Design the carrier for battery and electronics in a tubular hull. Axes: x across and z up from the hull's axis, y aft from its front end.

- Hull: side slots, z -6.8 to -4.5, open from x 39 to 42.
- Rear support: two M2.5 standoffs end at y 172.4, x ±26.9, z -26.9.
- Camera plate: on a face at y 18, two M2.5 threads at x ±8, z -23.
- Boards, undersides at z -0.4, on M2.5 threads: 53.7 x 48 mm centred at y 129, and 50 x 26 mm at y 62.
- Battery below: 48 x 124 x 26 mm, centred at x 1, y 85.5, 330 g, strapped. Its lead runs aft.
- End caps: faces at y 15 and 219 can take a knock. A board before the rear one is notched beyond x ±35.5.
- Knocks: 100 g lengthwise on 0.45 kg.
- 8,000 a year.

One sheet can carry everything: a flat deck that slides in the hull's slots, with a flange folded down at each end. 5052 in 1.5 mm folds without cracking at a 1.5 mm inside radius. At 8,000 a year a compound die cuts the outline and all holes in one stroke.

The deck is 82 mm wide, with its top at z -4.9, so its edges have 0.4 mm of play above and below. The front flange takes the camera plate on clinch nuts. The rear one is cut through by a 34 mm notch for the battery's lead, which leaves two legs to screw to the standoffs. Holes of 4.2 mm take clinch standoffs for the boards, and slots take the straps.

A 100 g knock makes 440 N, too much to leave to the thin legs. Two horns therefore end 0.5 mm from the front cap and two more, 5 mm wide, 0.2 mm from the rear one. The rear pair sees 440/15 = 29 MPa.

The model, in build123d:

```python
"""Tray. A deck with a flange down and two horns at each end. Its x and z are the hull's, but its y starts 34 mm ahead of the hull's front end."""

import math
from build123d import *

TUBE_D, TUBE_Y = 90, (34, 268)
SPIGOT_L = 15
POST_R, LONG_POST, SHORT_POST, BOARD_T = 38, 25, 20, 1.6
POST_XZ = POST_R * math.sqrt(0.5)
DRIVE_BOARD_Y = TUBE_Y[1] - SPIGOT_L - SHORT_POST
TRAY_T, TRAY_W, TRAY_Z = 1.5, 82, -4.9
TRAY_Y = (52, DRIVE_BOARD_Y - BOARD_T - LONG_POST)
HORN_W, HORN_Y = 8, TUBE_Y[0] + SPIGOT_L + 0.5  # in a knock on the nose the tray's horns land on the front cap
AFT_HORN_W, AFT_HORN_Y = 5, TUBE_Y[1] - SPIGOT_L - 0.2  # and in one on the tail, two more land on the rear cap
TRAY_FLANGES = ((30, -29.5), (2 * POST_XZ + 8, -POST_XZ - 4))  # width and lower edge, front and rear
PLATE_SCREW = (8, -23)
MAIN_HOLES = (2 * POST_XZ, 48)
MAIN_Y = 163
MODEM_HOLES = (50, 26)
MODEM_Y = 96
BATTERY = (48, 124, 26)
BATTERY_X = 1
STRAPS, STRAP_W, STRAP_T = (69, 163), 12, 1
DOWN = (Align.CENTER, Align.CENTER, Align.MAX)


def polar(radius, degrees):
    return radius * math.cos(math.radians(degrees)), radius * math.sin(math.radians(degrees))


def both_sides(places):
    return [(side * x, *rest) for x, *rest in places for side in (1, -1)]


def corners(size, y=0):
    return [(i * size[0] / 2, y + j * size[1] / 2) for j in (-1, 1) for i in (1, -1)]


POSTS = [polar(POST_R, 45 + 90 * k) for k in range(4)]
BOARD_SCREWS = corners(MAIN_HOLES, MAIN_Y) + corners(MODEM_HOLES, MODEM_Y)
TRAY_FLOOR = TRAY_Z - TRAY_T
STRAP_SLOTS = [(BATTERY_X + side * (BATTERY[0] + STRAP_T) / 2, y) for y in STRAPS for side in (1, -1)]
TRAY_SHOULDER, CLINCH_HOLE = 5, 4.2
TRAY_WINDOWS, TRAY_WINDOW_W = [(80, 112), (119, 150)], 38
TRAY_NOTCH = (34, 12)  # deck and rear flange are open round the battery's lead
AFT_HORN = [(TRAY_W / 2, TRAY_Y[1] - TRAY_SHOULDER), (TRAY_W / 2, AFT_HORN_Y), (TRAY_W / 2 - AFT_HORN_W, AFT_HORN_Y),
            (TRAY_W / 2 - AFT_HORN_W, DRIVE_BOARD_Y - 5), (TRAY_W / 2 - HORN_W, TRAY_Y[1] + TRAY_SHOULDER), (TRAY_W / 2 - HORN_W, TRAY_Y[1] - TRAY_SHOULDER)]

y0, y1 = TRAY_Y
(front_w, front_z), (rear_w, rear_z) = TRAY_FLANGES
with BuildPart() as tray:
    with BuildSketch(Plane.YZ) as side:
        Polygon((y0, front_z), (y0 + TRAY_T, front_z), (y0 + TRAY_T, TRAY_FLOOR), (y1 - TRAY_T, TRAY_FLOOR), (y1 - TRAY_T, rear_z), (y1, rear_z), (y1, TRAY_Z), (y0, TRAY_Z), align=None)
        fillet(side.vertices().filter_by(lambda v: abs(v.Y - TRAY_FLOOR) < 0.01), TRAY_T)
        fillet(side.vertices().group_by(Axis.Y)[-1], 2 * TRAY_T)
    extrude(amount=TRAY_W / 2, both=True)
    with Locations(*both_sides([((TRAY_W - HORN_W) / 2, y, TRAY_Z) for y in (HORN_Y + TRAY_SHOULDER, y1)])):
        Box(HORN_W, 2 * TRAY_SHOULDER, TUBE_D, align=DOWN, mode=Mode.SUBTRACT)
        Box(HORN_W, 2 * TRAY_SHOULDER, TRAY_T, align=DOWN)
    with BuildSketch(Plane.XY.offset(TRAY_FLOOR)):
        Polygon(*AFT_HORN, align=None)
        mirror(about=Plane.YZ)
    extrude(amount=TRAY_T)
    with BuildSketch():
        for x0, x1, y in ((front_w / 2, TRAY_W / 2 - HORN_W, y0), (rear_w / 2, TRAY_W / 2 - HORN_W, y1)):
            with Locations(*both_sides([((x0 + x1) / 2, y)])):
                RectangleRounded(x1 - x0, 2 * TRAY_SHOULDER, 1)
        with Locations((0, y1)):
            RectangleRounded(TRAY_NOTCH[0], 2 * TRAY_NOTCH[1], 3)
        for front, back in TRAY_WINDOWS:
            with Locations((0, (front + back) / 2)):
                RectangleRounded(TRAY_WINDOW_W, back - front, 4)
        with Locations(*STRAP_SLOTS):
            SlotOverall(STRAP_W + 4, 3, rotation=90)
        with Locations(*BOARD_SCREWS):
            Circle(CLINCH_HOLE / 2)  # for M2.5 clinch standoffs
    extrude(amount=-TUBE_D, mode=Mode.SUBTRACT)
    fillet(tray.edges().filter_by(Axis.Y).filter_by(lambda e: e.center().Z < front_z + 0.1), 4)
    fillet(tray.edges().filter_by(Axis.Z).filter_by(lambda e: abs(e.center().X) > TRAY_W / 2 - 0.1), 1)
    with BuildSketch(Plane.XZ.offset(-y1)), Locations(*POSTS[2:]):
        Circle(1.5)
    extrude(amount=TRAY_T, mode=Mode.SUBTRACT)
    with BuildSketch(Plane.XZ.offset(-y0)), Locations(*both_sides([PLATE_SCREW])):
        Circle(CLINCH_HOLE / 2)  # for M2.5 clinch nuts
    extrude(amount=-TRAY_T, mode=Mode.SUBTRACT)

result = tray.part
```
